We need 180 of these a year, two for each driven film roller. The part joins the roller's tube to the shaft that runs through it, near each end, and carries both torque and side load.

Take the roller's axis and its middle as datum. The steel tube is 100 outside with a 4 mm wall, and ends 650 from the middle. The plain steel shaft is 25 in diameter and continues to bearings outside. Keep the part within the last 50 mm of the tube and leave room to join it from the open end.

The motor gives 45 N m, 72 at peak. A free roller presses on the tube with 590 N. That roller is held by air and follows 0.5 mm of run-out. Speed is about 130 rpm, indoors. The joint is never taken apart.

A permanent joint between a steel tube and a steel shaft can be welded, so the part needs no hub, key or thread. A flat ring laser-cut from 10 mm S235 plate does the job; a turned hub would add machining for nothing.

The outside is 91.8 for the tube's 92 bore, and the hole is 25.2 for the 25 shaft. Both slide together by hand. The most that these gaps can put the tube off centre is 0.2 mm, or 0.4 of run-out, which the pressed roller follows.

Suppose one disc takes the whole peak torque. At the shaft's surface that is 72 / 0.0125 = 5.8 kN. A weld with a 3 mm throat round the shaft has about 236 mm², so it sees 24 MPa. The 10 mm thickness lets the disc tilt only about 1° on the shaft before it is welded. It stays solid: at 0.5 kg, lightening holes would gain nothing.

CAD program (build123d, mm):

```python
"""Roller disc. z runs outward along the roller's axis, from the disc's inner face, 635 from the roller's middle."""

from collections import namedtuple
from build123d import *

Section = namedtuple("Section", "type w h wall r", defaults=(0, 0, 0))
SHAFT_D = 25
FEED_TUBE = Section("tube", 100, 100, 4)

with BuildPart() as part:
    with BuildSketch():
        Circle(FEED_TUBE.w / 2 - FEED_TUBE.wall - 0.1)
        Circle(SHAFT_D / 2 + 0.1, mode=Mode.SUBTRACT)
    extrude(amount=10)

result = part.part
```
